- Two tall silencers stand on a blower and carry heavy hoses at their tops. This part steadies them against sway as the robot slews.
- Positions in mm, from the robot's slewing axis: silencers at (205, 385) and (95, 455); support posts at (195, 60) and (15, 520).
- The posts are 25 mm across, with an M10 thread in the top. They end 1 mm above the silencers' shoulders.
- From each shoulder an 88.9 mm pipe rises, ending 50 mm above the posts' tops. The hose cuff needs the upper 36 mm of it.
- The silencers must not be forced sideways at assembly.
- Indoors, with vibration; 200 a year.

The silencers' shoulders and the posts' tops are nearly level, so one flat plate can tie them together. It is 8 mm 6061-T6, cut by laser. The cuffs leave 14 mm of pipe, so 6 mm stay free above the plate.

The pipes pass through 91 mm holes. About 1 mm of play all round lets the plate drop on without pushing the silencers aside, and still limits their sway. The web between the two holes is 39 mm, and the narrowest rim beside them about 28 mm.

From there the outline narrows to a 68 mm wide arm that reaches the front post, since a full rectangle would only add weight at the top of the set. Plain 11 mm holes take the M10 screws. The cut edges are broken and the plate is anodised.

The part in CadQuery (millimetres):

```python
"""Stay plate."""

import cadquery as cq

CLEAR = {3: 3.4, 4: 4.5, 5: 5.5, 6: 6.6, 8: 9, 10: 11, 12: 13.5, 16: 17.5, 20: 22, 24: 26}
SILENCERS = [(205, 385), (95, 455)]
STAY_T = 8
STAY_POSTS = [(195, 60), (15, 520)]
SPIGOT_D = 88.9

edge = [(160, 25, 10), (228, 25, 10), (228, 270, 30), (285, 340, 20), (285, 420, 20), (100, 545, 20), (-12, 545, 10), (-12, 440, 20), (160, 290, 40)]

plate = cq.Workplane("XY").polyline([p[:2] for p in edge]).close().extrude(STAY_T)
for x, y, radius in edge:
    plate = plate.edges(cq.selectors.NearestToPointSelector((x, y, STAY_T / 2))).fillet(radius)

result = (
    plate.faces(">Z")
    .workplane(origin=(0, 0, 0))
    .pushPoints(STAY_POSTS)
    .hole(CLEAR[10])
    .pushPoints(SILENCERS)
    .hole(SPIGOT_D + 2.1)
)
```
